Two of these pins carry a spring balancer that rocks as a robot's arm leans. Each enters through a fixed wall from outside and must come out the same way. The datum is the wall's outer face; depths run inward.
- Wall: 50 mm bore, 54 mm deep. Its outer face is machined flat, 108 mm across on the smaller of the two walls, and has four M8 threads on a 78 mm circle.
- Balancer's bronze bush: 50 mm bore, from 54 to 82 mm deep, with a grease groove inside from 66 to 70 mm.
- Load: 13 kN across each pin, while the balancer rocks up to 23° either way.
- The bush must be greased from outside, through a standard M10 × 1 nipple.
- Surroundings: grinding dust and weld spatter, three shifts a day.
- Quantity: 2,000 a year.

Pressure in the bush is modest: the groove takes 4 of the 27 mm, and 13,000 N / (50 × 23) = 11 MPa. Wear under slow rocking matters more than strength, so the journal is induction-hardened and ground. C45 hardens well enough and turns cheaply.

The shank is one diameter, 49.94 mm, through wall and bush. It slides in from outside and one grinding pass finishes it. Without relief under the head, the wheel would leave a fillet there that keeps the head off the wall. So the shank has a groove right under the head, 3 mm wide and 49.4 mm in diameter, in which the wheel runs out 0.27 mm clear of the metal. At the wall's inner face the load acts about 14 mm out, which gives only 15 MPa.

A 98 mm head, 10 mm thick, covers the screw circle. Four M8 screws keep the pin from turning or creeping out, while the bore takes the load.

Grease enters at the middle of the head and runs down a 9 mm hole. A 5 mm cross hole, 68 mm deep, meets the middle of the bush's groove. The pin ends 81 mm deep, so the bush is carried over nearly its whole length.

CAD program (FreeCAD, mm):

```python
"""Trunnion pin. z = 0 is the wall's outer face, and z points outward, so depths in the wall are negative."""

import math
import FreeCAD as App
import Part
from FreeCAD import Vector

CLEAR = {8: 9}
CHAMFER = 0.5
GROUND_SLIP = 0.03
DRILL_POINT = 118


def polar(radius, angle):
    return radius * math.cos(math.radians(angle)), radius * math.sin(math.radians(angle))


def circle(d, count):
    return [polar(d / 2, 180 / count + 360 * k / count) for k in range(count)]


def spun(profile):
    """A profile of (diameter, level), revolved about the z axis."""
    points = [Vector(d / 2, 0, z) for d, z in profile]
    face = Part.Face(Part.makePolygon(points + points[:1]))
    return face.revolve(Vector(0, 0, 0), Vector(0, 0, 1), 360)


TRUNNION_SCREWS = circle(78, 4)
TRUNNION_JOURNAL = (-81, -52)
TRUNNION_OUTLET = -68
TRUNNION_RUNOUT = (49.4, -3, 0)  # the grinding wheel runs out here, so that no fillet keeps the head off the wall

pin_d = 50 - 2 * GROUND_SLIP
head_d, head_top = 98, 10
start = TRUNNION_JOURNAL[0]
runout_d, runout_start, runout_end = TRUNNION_RUNOUT

pin = spun([
    (0, start),
    (pin_d - 2 * CHAMFER, start),
    (pin_d, start + CHAMFER),
    (pin_d, runout_start),
    (runout_d, runout_start),
    (runout_d, runout_end),
    (head_d - 2 * CHAMFER, 0),
    (head_d, CHAMFER),
    (head_d, head_top - CHAMFER),
    (head_d - 2 * CHAMFER, head_top),
    (0, head_top),
])

screw_holes = [Part.makeCylinder(CLEAR[8] / 2, head_top, Vector(x, y, 0)) for x, y in TRUNNION_SCREWS]

# M10 x 1, for grease nipples, plugs and hose fittings, at the mouth of the grease bore
port_d, port_depth = 10, 8
grease_d, grease_depth = 9, 12 - TRUNNION_OUTLET
tip = grease_d / 2 / math.tan(math.radians(DRILL_POINT / 2))
grease_bore = spun([
    (0, head_top),
    (port_d, head_top),
    (port_d, head_top - port_depth),
    (grease_d, head_top - port_depth),
    (grease_d, head_top - grease_depth),
    (0, head_top - grease_depth - tip),
])

outlet = Part.makeCylinder(5 / 2, 50, Vector(0, -25, TRUNNION_OUTLET), Vector(0, 1, 0))

result = pin
for cutter in screw_holes + [grease_bore, outlet]:
    result = result.cut(cutter)

Part.show(result)
```
